At the valve end of a solenoid coil, magnetic flux has to pass from the steel core out to the coil's can. The part that carries it also locates and earths the coil.

- Core: 32 mm across, on the axis. The coil must slide off it.
- Can: a seat 60 mm across, whose rim is rolled over this part's edge.
- Flux: as much as a steel armature 22.6 mm across carries.
- A 52 x 2 mm O-ring is squeezed between this part and the valve body, 1.6 mm away. It needs an unbroken flat face.
- A 3 mm locating pin is fixed 22 mm from the axis, opposite the connector, and points at the body.
- An earth terminal, 6.3 mm wide and 0.8 thick, lies along the axis on the connector's side. Its inner face is 28.4 mm from the axis. It must stay bonded through vibration.
- Damp air at 40 °C, with a hot coil behind.
- 100,000 a year.

S235 plate carries flux well and can be pierced and blanked in a progressive die, which suits 100,000 a year. Zinc protects it.

- **Thickness:** 4 mm. Flux enters through the wall of the bore, π x 32.3 x 4 = 406 mm², just over the armature's 401.
- **Bore:** 32.3 mm leaves only 0.15 mm round the core. That is enough to slide, and a small gap for the flux to cross.
- **Pin hole:** 2.97 mm, a press fit for the 3 mm pin. It is narrower than the 4 mm plate is thick, so a punch would be apt to break, and would leave a torn, widening wall that grips the pin over only part of its length. This hole is therefore drilled and reamed after blanking. The web between hole and bore is 4.4 mm, ample for that.
- **Earth notch:** it opens at the edge and takes the terminal flat. Two punch marks beside it push the metal inward, so the 6.3 mm notch narrows to 5.1 and traps the terminal. The notch begins 28.4 mm from the axis and the O-ring ends at 28, so the sealing face stays whole.

The model, in OpenSCAD:

```openscad
// Flux washer.

$fn = 240;

BREAK = 0.5;
PRESS = 0.03;
COIL_BORE = 32.3;
FLUX_D = 60;
FLUX_T = 4;
// the earth terminal is staked in a notch of the washer
FOOT_Y = 28.4;
STAKE_LAP = 0.6;
STAKE_PITCH = 9.5;
DOWEL_D = 3;
DOWEL_R = 22;
BLADE_T = 0.8;
EARTH_W = 6.3;
staked = true;

module notch(width, height) {
    translate([-width / 2, FOOT_Y])
        square([width, height]);
}

module washer() {
    linear_extrude(height = FLUX_T)
        difference() {
            circle(d = FLUX_D);
            circle(d = COIL_BORE);
            translate([0, -DOWEL_R])
                circle(d = DOWEL_D - PRESS);
            notch(EARTH_W, BLADE_T);
            notch(staked ? EARTH_W - 2 * STAKE_LAP : EARTH_W, FLUX_T);
            if (staked)
                for (x = [-STAKE_PITCH / 2, STAKE_PITCH / 2])
                    translate([x, FLUX_D / 2 - BREAK])
                        circle(r = STAKE_LAP);
        }
}

washer();
```
